Each end of a barrel-shaped rolling cage is closed by one of these, which carries the cage's bearing; ten are needed a year. From the shaft's axis: a plain bush with an 8 mm body, sold for an H7 seat, sits at the centre. Eight ribs, 2.4 mm thick, arrive edge-on every 45 degrees. Each has a step 2.4 mm deep that sits on this piece at a radius of 74.5 mm, and below the step a leg that lies on the inboard face down to a radius of 62 mm. Each rib is to be bound on with thread. A bump puts 20 N through the bearing across the shaft. The propellers' air should pass, and mass should be low.

The ribs' steps fix the thickness at 2.4 mm, and a flat wheel of that thickness is a water-jet job: a laser would char polycarbonate and could set it alight. Polycarbonate bends under a knock where a brittle sheet would crack.

Eight spokes, 4.5 mm wide, run straight to the ribs, with open windows between them. If one spoke took the whole 20 N as a strut 60 mm long, held at both ends, it would buckle at 4π² x 2300 x 5.2 / 60² = 131 N.

The rim swells round each rib to make room for a 2.65 mm slot and two 2.5 mm holes for the thread, 6.8 mm apart astride the rib's leg. The windows' inner ends have 4 mm radii, which leave a solid centre about 25 mm across. The bush's seat there is cut small, then drilled and reamed to 8 H7, because a water jet's edge is too rough and tapered for a press fit.

The part in build123d (millimetres):

```python
"""Hub."""

import functools
import math
from build123d import *

STATIONS = 8
SHEET = 2.4  # 3/32 inch
SLOT = SHEET + 0.25
HUB_R = 77
HUB_RIM = 4.5
SPOKE_W = 4.5
WINDOW_ROOT_R, WINDOW_CORNER_R = 4, 8
NODE_R, NODE_BLEND = 6, 8  # the swelling of the hub's rim at each spoke
NODE_AT = 73
HUB_SLOT_R = 74.5  # floor of the ribs' slots
KNOT_R, KNOT_HOLE, KNOT_HOLE_PITCH = 72, 2.5, 6.8  # the thread's holes in the hub
BUSH_D = 8


def polar(radius, angle):
    return radius * math.cos(math.radians(angle)), radius * math.sin(math.radians(angle))


def corners_between(sketch, low, high):
    return [v for v in sketch.vertices() if low < math.hypot(v.X, v.Y) < high]


@functools.cache
def make_hub():
    half = 180 / STATIONS
    with BuildSketch() as window:
        tip = SPOKE_W / 2 / math.sin(math.radians(half))
        far = polar(HUB_R, half)
        Polygon((tip, 0), (tip + far[0] * 2, -far[1] * 2), (tip + far[0] * 2, far[1] * 2), align=None)
        Circle(HUB_R - HUB_RIM, mode=Mode.INTERSECT)
        fillet(corners_between(window, 0, HUB_R / 2), WINDOW_ROOT_R)
        fillet([v for v in corners_between(window, HUB_R / 2, HUB_R) if abs(v.Y) > 1], WINDOW_CORNER_R)
    with BuildPart() as hub:
        with BuildSketch() as wheel:
            Circle(HUB_R)
            with PolarLocations(NODE_AT, STATIONS):
                Circle(NODE_R)
            fillet(corners_between(wheel, HUB_R - 0.1, HUB_R + 0.1), NODE_BLEND)
            with PolarLocations(0, STATIONS, half):
                add(window.sketch, mode=Mode.SUBTRACT)
            with PolarLocations(HUB_SLOT_R, STATIONS):
                Rectangle(2 * NODE_R, SLOT, align=(Align.MIN, Align.CENTER), mode=Mode.SUBTRACT)
            with PolarLocations(KNOT_R, STATIONS), GridLocations(0, KNOT_HOLE_PITCH, 1, 2):
                Circle(KNOT_HOLE / 2, mode=Mode.SUBTRACT)
            Circle(BUSH_D / 2, mode=Mode.SUBTRACT)
        extrude(amount=SHEET)
    return hub.part


result = make_hub()
```
